Two parallel beams carry the rails of a floating bridge. Please design the beam; we need two a year. It must be light.

Positions are along the beam from its middle:
- On top: a 19 kg rail, M6 at ±80, ±385 and ±690; hood studs, M6 at ±908.
- Below: end plates 150 mm wide centred at ±900, M8 at ±850 and ±945; catches, M8 at ±735 and ±793, 24 mm off centre toward the other beam.
- Inner side: 40 mm square cross bars at ±720, each with an M6 screw and two 8 mm dowels, at (+12, +8) and (−12, −8) outward and up, whose spacing scatters by 0.07 mm; brackets, M6 at ±680 and ±760.

A carriage puts up to 412 N anywhere on the rail. On the outer side, buffers strike at ±720, 12 mm above centre, with 3.3 kN.

Low weight and screws on three sides suggest a box tube. I take 6063, 80 × 40 × 6 mm, sawn to 1,920 mm, about 6.7 kg. With 412 N at the middle of the 1,650 mm span between end plates, the tube alone sags 412 × 1650³/(48 × 69,000 × 302,000) = 1.9 mm.

The 6 mm wall takes six turns of an M6 thread, enough for brackets and studs. Screws that pass outward have their heads inside the tube, so each has a wider access hole in the opposite wall. Those in the outer side lie on the centre line, below the middle of the buffers' blow. At ±760 the outer side stays whole: the brackets' screws go in from between the beams, so an 11 mm hole there would serve no screw.

The dowel holes are reamed to 8.1 mm, and that 0.1 mm takes up the scatter in spacing. All holes are made in a jig.

The model, in CadQuery:

```python
"""Bridge beam. Along x, about its middle; its +y wall faces the other beam."""

import cadquery as cq

GRID = 40
BEAM_L, BEAM_W, BEAM_H, BEAM_WALL, BEAM_SCREWS = 1920, 80, 40, 6, (850, 945)
MEMBER_X = 720
DOWELS = [(12, 8), (-12, -8)]
DOWEL_SLIP = 8.1  # they are pressed into the cross member, and slip into the beam's holes, which are reamed to this size
BED_SCREWS = (-690, -385, -80, 80, 385, 690)
HOOD_STUD_X = 908
BRIDGE_CATCH_Y = 24
BRIDGE_CATCH_SCREWS = (735, 793)
METRIC = {3: (0.5, 3.4, 6.5), 4: (0.7, 4.5, 8), 5: (0.8, 5.5, 10), 6: (1, 6.6, 11), 8: (1.25, 9, 14), 10: (1.5, 11, 18), 12: (1.75, 13.5, 20), 16: (2, 17.5, 26)}
SIDES = (-1, 1)


def drill(body, wall, points, d):
    """Plain holes through one wall."""
    return body.cut(wall.pushPoints(points).circle(d / 2).extrude(BEAM_WALL))


def clear(body, wall, points, m):
    """Clearance holes for screws of size m."""
    return drill(body, wall, points, METRIC[m][1])


def tap(body, wall, points, m):
    """Tapped holes, drawn at the major diameter."""
    return drill(body, wall, points, m)


def both(xs):
    return [s * x for s in SIDES for x in xs]


top, side = BEAM_H / 2, BEAM_W / 2
upper = cq.Workplane("XY", origin=(0, 0, top - BEAM_WALL))
lower = cq.Workplane("XY", origin=(0, 0, -top))
back = cq.Workplane("XZ", origin=(0, side, 0))
front = cq.Workplane("XZ", origin=(0, -side + BEAM_WALL, 0))

beam = (
    cq.Workplane("YZ")
    .rect(BEAM_W, BEAM_H)
    .rect(BEAM_W - 2 * BEAM_WALL, BEAM_H - 2 * BEAM_WALL)
    .extrude(BEAM_L / 2, both=True)
)
beam = clear(beam, upper, [(x, 0) for x in BED_SCREWS], 6)
beam = drill(beam, lower, [(x, 0) for x in BED_SCREWS], METRIC[6][2])
beam = clear(beam, lower, [(x, 0) for x in both(BEAM_SCREWS)], 8)
beam = drill(beam, upper, [(x, 0) for x in both(BEAM_SCREWS)], METRIC[8][2])
beam = clear(beam, back, [(x, 0) for x in both([MEMBER_X])], 6)
beam = drill(beam, front, [(x, 0) for x in both([MEMBER_X])], METRIC[6][2])
beam = tap(beam, back, [(x, 0) for x in both([MEMBER_X - GRID, MEMBER_X + GRID])], 6)
beam = drill(beam, back, [(s * (MEMBER_X + x), z) for s in SIDES for x, z in DOWELS], DOWEL_SLIP)
beam = clear(beam, lower, [(x, BRIDGE_CATCH_Y) for x in both(BRIDGE_CATCH_SCREWS)], 8)
beam = drill(beam, upper, [(x, BRIDGE_CATCH_Y) for x in both(BRIDGE_CATCH_SCREWS)], METRIC[8][2])
beam = tap(beam, upper, [(x, 0) for x in both([HOOD_STUD_X])], 6)

result = beam
```
